Please design the link between a cart's steering crank and the arm on one steered wheel. There are two per cart, so 120 a year.

The ball joints at its ends are bought rod ends with right-hand male M16 threads. Each stud reaches 66 from the ball's centre, and a lock nut 8 thick goes on it. The eye is 42 in diameter. The balls' centres are 680 apart when the wheels are straight, and the fitter needs a few millimetres of adjustment to set them.

Turning a loaded wheel on the spot takes 850 N m at its kingpin. At full lock the link acts on a lever of only 90 mm, so it pushes or pulls with 9.5 kN. If a wheel is blocked there, the steering drive can raise that to about 35 kN. It works under the frame, in dust and some splashing.

Under push the danger is buckling. A round bar of 28 mm over 680 mm holds π² x 210 000 x 30 200 / 680² = 135 kN, almost four times the 35 kN of a blocked wheel. The diameter also leaves 6 mm of wall round an M16 thread.

So the link is a piece of S355 bar, sawn to 600 mm, with a thread in each end, and painted. A tube would need welded-in threaded ends.

The bar stops 40 mm short of each ball's centre. That leaves room for the eye and the lock nut, and 26 mm of the stud is in the bar. The thread is 32 deep, with a drilled hole to 40 for the tap, so each rod end can still go in 6 mm further. Both threads are right-handed, so the fitter sets the length by taking one joint off and turning its rod end.

The model, in FreeCAD:

```python
"""Tie rod."""

import math
import FreeCAD as App
import Part
from FreeCAD import Vector

PITCH = {3: 0.5, 4: 0.7, 5: 0.8, 6: 1, 8: 1.25, 10: 1.5, 12: 1.75, 16: 2, 20: 2.5, 24: 3}  # ISO 261, coarse
TRACK = 1500
AXLE_X = TRACK / 2
ARM_L = 200
BALL_BORE = 16
ROD_D = 28
ROD_SHORT = 40
ROD_TAP = 32
CRANK_X = 70
CRANK_L = 220
ROD_L = math.hypot(AXLE_X - CRANK_X, CRANK_L - ARM_L)

half = ROD_L / 2 - ROD_SHORT
rod = Part.makeCylinder(ROD_D / 2, 2 * half, Vector(0, 0, -half))
for z in (-half, half):
    for radius, depth in (
        (BALL_BORE / 2, ROD_TAP),
        ((BALL_BORE - PITCH[BALL_BORE]) / 2, ROD_TAP + 8),
    ):
        rod = rod.cut(Part.makeCylinder(radius, 2 * depth, Vector(0, 0, z - depth)))

result = rod
Part.show(result)
```
